- Reduction gear used five times in one floor robot: in both wheel drives, the side brush and the main brush. 1,500,000 a year.
- Turns freely on a fixed 2 mm steel pin.
- Datum: the gear's lower face. Thrust faces lie 0.12 mm below it and 8.02 mm above it.
- Driven by a 12-tooth pinion, module 0.6, 20°, profile shift +0.3, 18 mm away, whose teeth cover 0 to 3.8 mm.
- Drives a 48-tooth wheel, module 0.6, shift −0.3, also 18 mm away, which lies between 3.9 and 7.9 mm.
- Each of the two meshes reduces 4:1.
- Worst load, in the main brush: 0.04 N m running at 2,400 rpm, 0.12 N m for a moment when it jams.
- Closed case, greased once, must be quiet.

Two 4:1 meshes at 18 mm mean a 48-tooth wheel and a 12-tooth pinion in one piece. Acetal suits it: it runs on a steel pin with little grease, is quiet, and comes out of the mould with finished teeth.

Twelve teeth would be undercut at 20°, so the pinion is shifted by +0.3. The wheel takes −0.3, which keeps the centres at 18 mm.

The wheel is 3.5 mm wide and the pinion 4.4 mm long, 7.9 mm in all, which leaves 0.12 mm of play at each end. The pinion is the weak point. A jam puts 0.12 / 0.0036 = 33 N on its teeth, and over 4 mm of contact that is about 46 MPa with a form factor of 0.3. Acetal stands that briefly; running stress is a third of it.

A ring-shaped groove thins the web to 1.8 mm, so that it doesn't sink and pull the teeth out of round. The bore is 2.2 mm.

The model, in CadQuery:

```python
"""First gear."""

from math import acos, cos, degrees, pi, radians, sin, tan
import cadquery as cq


def polar(length, angle):
    return length * cos(radians(angle)), length * sin(radians(angle))


FINE = 0.6
PINION = 12
WHEEL = 48
SHIFT = 0.3
FACE = 3.5
PINION_FACE = 4.4
PIN_D = 2


def toothed(module, teeth, shift=0):
    """Involute teeth of 20 degrees with backlash; one points along +x."""
    pitch, pressure = module * teeth / 2, radians(20)
    base, tip, root = pitch * cos(pressure), pitch + module * (0.9 + shift), pitch - module * (1.2 - shift)
    involute = lambda a: tan(a) - a
    half = lambda r: degrees((pi / 2 + 2 * shift * tan(pressure) - 0.1) / teeth + involute(pressure) - involute(acos(min(base / r, 1))))
    radii = (root, (root + tip) / 2 + 0.2 * module, tip)
    profile = cq.Workplane("XY")
    for k in range(teeth):
        middle = 360 * k / teeth
        up = [polar(r, middle - half(r)) for r in radii]
        down = [polar(r, middle + half(r)) for r in radii[::-1]]
        profile = profile.lineTo(*up[0]) if k else profile.moveTo(*up[0])
        profile = profile.threePointArc(up[1], up[2]).lineTo(*down[0]).threePointArc(down[1], down[2])
    return profile.close()


wheel = toothed(FINE, WHEEL, -SHIFT).extrude(FACE)
recess = cq.Workplane("XY", origin=(0, 0, 1.8)).circle(23 / 2).circle(14 / 2).extrude(FACE - 1.8)
pinion = toothed(FINE, PINION, SHIFT).extrude(PINION_FACE).translate((0, 0, FACE))

result = (
    wheel.cut(recess)
    .union(pinion)
    .faces(">Z")
    .workplane(origin=(0, 0, 0))
    .hole(PIN_D + 0.2)
)
```
